- Carries one idler gear and one spacer between two ball bearings, inside a chassis tube.
- Bearings: 9.525 mm bore, 7.14 mm wide, 25 mm apart between their facing sides. Both inner rings are pressed on.
- Datum is the inward face of the first bearing. The gear starts there and is 10 or 15 mm long; the spacer fills the rest.
- Gear bore: hexagon 9.65 mm across flats, chamfered to 11.2 mm. Spacer bore: 11 mm.
- The gear must slide on by hand from the first bearing's end, before that bearing is fitted. The second bearing needs a stop.
- Worst load 544 N, sideways, 5 mm from the datum; up to 5,310 rpm.
- 800 a year, one design for both gear lengths.

One plain hexagon over the whole 25 mm lets the same shaft take either gear. It is 9.54 mm across flats, a hair over the journals, and turned down to 10.8 mm at the corners to enter the spacer.

The gear's end of the hexagon starts with a 1.5 mm cone, set back 0.3 mm from the bearing, so the gear finds its place by feel. At the other end the corners stop square and stand 0.6 mm above the journal, as the second bearing's stop.

Between bearing centres 32 mm apart, 544 N bends the shaft with about 3.5 N m, some 40 MPa even on the journal's section. Pre-tempered 42CrMo4 bar is ample, with no hardening afterwards. The hexagon is milled first; then both journals are turned in one chucking, so they run true, and ground to 9.535 mm for the press fit. They are 7 mm long, just within the bearings.

The model, in build123d:

```python
"""Gear shaft. A 3/8 in. hexagon for an idler and its spacer."""

from build123d import *

FACE = 9.5
BOSS_H = 0.5
GEAR_L = BOSS_H + FACE
HEX_PINION_L = 15
SMALL_HEX = 9.54
HEX_CONE, HEX_SETBACK = 1.5, 0.3  # a shaft's hexagon starts with a cone, clear of the bearing
R6_BORE = 9.525
BAY = GEAR_L + HEX_PINION_L  # between the two bearings
JOURNAL_FIT, SHAFT_CHAMFER = 0.01, 0.5  # ground to m5 for a pressed inner ring
GEAR_SHAFT_CORNERS, GEAR_JOURNAL_L = 10.8, 7


def section(outline):
    """The half section of a round piece, from (radius, z) corners."""
    with BuildSketch(Plane.XZ) as half:
        with BuildLine():
            Polyline(*outline, close=True)
        make_face()
    return half.sketch


def hexagon_flats(across_flats, corners, z):
    """What is milled off a round shaft to leave a hexagon."""
    with BuildSketch(Plane.XY.offset(z)) as flats:
        Circle(corners)
        RegularPolygon(across_flats / 2, 6, major_radius=False, mode=Mode.SUBTRACT)
    return flats.sketch


def gear_shaft_outline(*middle):
    """Two journals, and the cone that leads into the hexagon; z = 0 is the face of the R6 that bears on the gear."""
    journal, end, e = (R6_BORE + JOURNAL_FIT) / 2, BAY + GEAR_JOURNAL_L, SHAFT_CHAMFER
    return [(0, -GEAR_JOURNAL_L), (journal - e, -GEAR_JOURNAL_L), (journal, e - GEAR_JOURNAL_L), (journal, HEX_SETBACK), (GEAR_SHAFT_CORNERS / 2, HEX_SETBACK + HEX_CONE),
            *middle, (journal, BAY), (journal, end - e), (journal - e, end), (0, end)]


with BuildPart() as shaft:
    revolve(section(gear_shaft_outline((GEAR_SHAFT_CORNERS / 2, BAY))), Axis.Z)
    extrude(hexagon_flats(SMALL_HEX, GEAR_SHAFT_CORNERS, 0), amount=BAY, mode=Mode.SUBTRACT)

result = shaft.part
```
